The shaft of a drone's outrunner joins bell, propeller and bearings, at 30,000 rpm and 0.2 N m. Heights are from the lower bearing's underside. Two bearings of 4 mm bore fill 0 to 4 and 6.4 to 10.4 mm, and the shaft must slide through them without pressing. A washer and M2 screw hold it from below against 15 N of lift. A 1 mm O-ring on top of the upper bearing is squeezed to 0.8. The bell's hub has a 5.2 mm bore, from 12 to 15.4 mm. The propeller sits at 15.9 mm and is 6.5 mm high, under an M5 lock nut 6.2 mm high. A crash can push 200 N sideways at the propeller's hub. We need 6,000 a year, for outdoor use.

The crash sizes it. From the upper bearing's middle to the propeller's is 10.8 mm, so 200 N bends a 4 mm journal to about 345 MPa. Stainless 420, turned and hardened to 34 HRC, stands about 900 and resists rust.

The journal is ground to 3.99 mm, which slides through both bearings. A collar of 6.4 mm starts at 11.2 mm and squeezes the O-ring to 0.8. Its upper face bears under the bell's hub, so the propeller nut clamps propeller, bell and collar together, and friction helps the press fit carry the torque. That fit is 5.23 mm in the 5.2 bore.

Above it the M5 end runs to 30.4 mm, 1.8 past the nut. A 2.5 mm hole, 12 mm deep, lightens this end, where bending is small. The lower end is tapped M2, 5 mm deep, and the shaft is solid again at the upper bearing's middle.

The model, in CadQuery:

```python
"""Motor shaft. z points up, from 2.6 mm below the lower bearing's underside: take 2.6 off for the brief's heights."""

import cadquery as cq

M2, M3, M5 = 2, 3, 5
TAP_DRILL = {M2: 1.6, M3: 2.5}
SEAT_RELIEF = 0.5
SEAT_Z = 18.5
BEARING_BORE = 4
BEARING_W = 4
BEARING_Z = (2.6, 9)
TUBE_TOP = BEARING_Z[1] + BEARING_W
JOURNAL = BEARING_BORE - 0.01  # h5, so 0.002 to 0.015 of play in the inner rings: the shaft slides in, and out again once its screw is off
O_RING_ROOM = 0.8
COLLAR_D, COLLAR_Z, COLLAR_T, HUB_BORE, HUB_PRESS = 6.4, TUBE_TOP + O_RING_ROOM, 0.8, 5.2, 0.03
CEILING_Z = COLLAR_Z + COLLAR_T
SHAFT_TOP = 33
SHAFT_HOLLOW = 2.5
SHAFT_HOLLOW_L = 12
SHAFT_TAP_L = 5


def tapped_hole(d, depth, spare):
    """Half section of a blind tapped hole from z = 0 upward: the thread, the drilled rest and its point."""
    core = TAP_DRILL[d] / 2
    return [(d / 2, 0), (d / 2, depth), (core, depth), (core, depth + spare), (0, depth + spare + 0.6 * core)]


BAR_SPARE = 1.6
SHAFT_SEAT = (HUB_BORE + HUB_PRESS) / 2
SHAFT_SKIN = [(BEARING_BORE / 2 - 0.3, BEARING_Z[0]), (JOURNAL / 2, BEARING_Z[0] + 0.3), (JOURNAL / 2, COLLAR_Z), (COLLAR_D / 2, COLLAR_Z), (COLLAR_D / 2, CEILING_Z),
              (SHAFT_SEAT, CEILING_Z), (SHAFT_SEAT, SEAT_Z - SEAT_RELIEF), (M5 / 2, SEAT_Z - 0.1), (M5 / 2, SHAFT_TOP - 0.6), (M5 / 2 - 0.6, SHAFT_TOP)]

floor = SHAFT_TOP - SHAFT_HOLLOW_L
shaft = (
    cq.Workplane("XZ")
    .polyline([*[(r, BEARING_Z[0] + z) for r, z in tapped_hole(M2, SHAFT_TAP_L, BAR_SPARE)[::-1]], *SHAFT_SKIN,
               (SHAFT_HOLLOW / 2, SHAFT_TOP), (SHAFT_HOLLOW / 2, floor), (0, floor - 0.3 * SHAFT_HOLLOW)])
    .close()
    .revolve(360, (0, 0), (0, 1))
)

result = shaft
```
